- Job: carries the front bearings of a 24,000 rpm router spindle ahead of its motor body. Lengths run rearward from the nose's front face.
- Bearings: two outer rings of 68 mm and a spacer fill 16 to 62 mm. The shaft behind them is 48 mm across.
- Seal cover: a disc 98.8 mm across and 8 mm thick, flush with the front face, held by eight M3 screws on a 89 mm circle. Its spigot presses on the outer rings and must bottom there first.
- Body: front face at 107 mm, with a 98 mm register bore and eight M5 threads on a 113 mm circle.
- Seal air comes from the body and must reach a slot across the cover's rear face without crossing the bearings. The slot's two ends lie 41 mm off the axis, midway between screws.
- Load: 540 N sideways at the bearings.
- Room: 115 mm across up to 80 mm, then 135 mm. Wood dust outside.
- 1,500 a year.

Stiffness and true seats matter here, not strength. I turn the nose from 42CrMo4 hollow bar, then grind bearing seat, shoulder, flange face and spigot in one holding, so the bearings stand square to the body.

The outside is 102 mm, inside the 115 mm allowed. The 68 mm seat ends at a shoulder at 62 mm, whose 61 mm bore supports the outer ring and clears everything that turns. Behind a 6 mm web the bore opens to 92 mm. That takes out about 1.3 kg, and the 5 mm wall still bends by less than a micron under 540 N.

Two 8 mm holes, 41 mm off the axis, carry the seal air past the bearings, with 3 mm of steel between hole and seat. The cover's recess is 8.05 mm deep, which leaves 7.95 mm from its floor to the rings for the cover's 8 mm spigot: a nip of 0.05 mm. That holds only at nominal widths. Each bearing of a matched pair may be 0.25 mm narrower than its 15 mm, and then the rim touches first and the rings stay loose. So the back of each cover's rim must be ground to suit its own bearings, until 0.05 mm is left under it when the spigot bottoms. The 125 mm flange is 11 mm thick, and its screw heads are sunk.

The part in FreeCAD (millimetres):

```python
"""Nose."""

import FreeCAD as App
import Part
from FreeCAD import Vector
from math import cos, radians, sin, tan

NOSE_AT, NOSE_D, NOSE_L, FLANGE_D, FLANGE_T = 9, 102, 96, 125, 11
FRONT_REGISTER = 98
SPIGOT_L = 5
SPIGOT_PLAY = 0.02
SEAL_D = 99
SEAL_T = 8
SEAL_PCD = 89
FLINGER_AT = 0.5
FLINGER_L = 12.5
LOCKNUT_L = 12
NIP = 0.05
FRONT_D = 68
FRONT_W = 15
SPACER_L = 16
OUTER_LAND = 61
NOSE_WEB = 6
NOSE_ROOM = 92
BYPASS_PCD = 82
LOCKNUT_AT = FLINGER_AT + FLINGER_L
FRONT_AT = LOCKNUT_AT + LOCKNUT_L
SHOULDER_AT = FRONT_AT + 2 * FRONT_W + SPACER_L


def ring_of(pcd, count, start=0):
    return [(pcd / 2 * cos(a), pcd / 2 * sin(a)) for a in (radians(start + 360 * k / count) for k in range(count))]


def on_front(points, z):
    return [(Vector(x, y, z), Vector(0, 0, 1)) for x, y in points]


def on_rear(points, z):
    return [(Vector(x, y, z), Vector(0, 0, -1)) for x, y in points]


SEAL_SCREWS, BYPASSES = ring_of(SEAL_PCD, 8), ring_of(BYPASS_PCD, 2, 22.5)
NOSE_SCREWS = ring_of(113, 8, 22.5)
POINT = tan(radians(31)) / 2  # length of a drill's point for each mm of its diameter
M5_SINK = 5.5
# places, d, depth, pitch, flat
NOSE_HOLES = {
    "seal cover screws": (on_front(SEAL_SCREWS, SEAL_T + NIP), 3, 7, 0.5, False),
    "seal air": (on_front(BYPASSES, SEAL_T + NIP), 8, SHOULDER_AT + NOSE_WEB - NOSE_AT - SEAL_T + 0.5, 0, False),
    "flange holes": (on_rear(NOSE_SCREWS, NOSE_L + FLANGE_T), 5.5, FLANGE_T + 1, 0, False),
    "counterbores": (on_front(NOSE_SCREWS, NOSE_L), 10, M5_SINK, 0, True)}


def rod(d, z0, z1):
    return Part.makeCylinder(d / 2, z1 - z0, Vector(0, 0, z0))


def bevel(shape, size, *corners):
    """Chamfers the round edges at (diameter, z)."""
    circles = [e for e in shape.Edges if isinstance(e.Curve, Part.Circle)]
    return shape.makeChamfer(size, [e for e in circles if any(
        abs(2 * e.Curve.Radius - d) + (e.Curve.Center - Vector(0, 0, z)).Length < 0.001 for d, z in corners)])


def drill(shape, table):
    for places, d, depth, pitch, flat in table.values():
        core, deep = round(d - pitch, 1), depth + 3 * pitch
        tools = []
        for place, way in places:
            tools.append(Part.makeCylinder(d / 2, depth, place, way))
            if pitch:
                tools.append(Part.makeCylinder(core / 2, deep, place, way))
            if not flat:
                tools.append(Part.makeCone(core / 2, 0, core * POINT, place + way * deep, way))
        shape = shape.cut(tools)
    return shape


end, shoulder = NOSE_L + FLANGE_T + SPIGOT_L, SHOULDER_AT - NOSE_AT
nose = rod(NOSE_D, 0, NOSE_L).multiFuse([
    rod(FLANGE_D, NOSE_L, NOSE_L + FLANGE_T),
    rod(FRONT_REGISTER - SPIGOT_PLAY, NOSE_L + FLANGE_T, end)]).removeSplitter()
nose = nose.cut(rod(SEAL_D, 0, SEAL_T + NIP))
nose = nose.cut(rod(FRONT_D, 0, shoulder))
nose = nose.cut(rod(OUTER_LAND, 0, end))
nose = nose.cut(rod(NOSE_ROOM, shoulder + NOSE_WEB, end)).removeSplitter()
nose = bevel(nose, 0.5, (NOSE_D, 0), (FLANGE_D, NOSE_L), (FLANGE_D, NOSE_L + FLANGE_T), (FRONT_REGISTER - SPIGOT_PLAY, end), (FRONT_D, SEAL_T + NIP))
nose = drill(nose, NOSE_HOLES)

result = nose.removeSplitter()
Part.show(result)
```
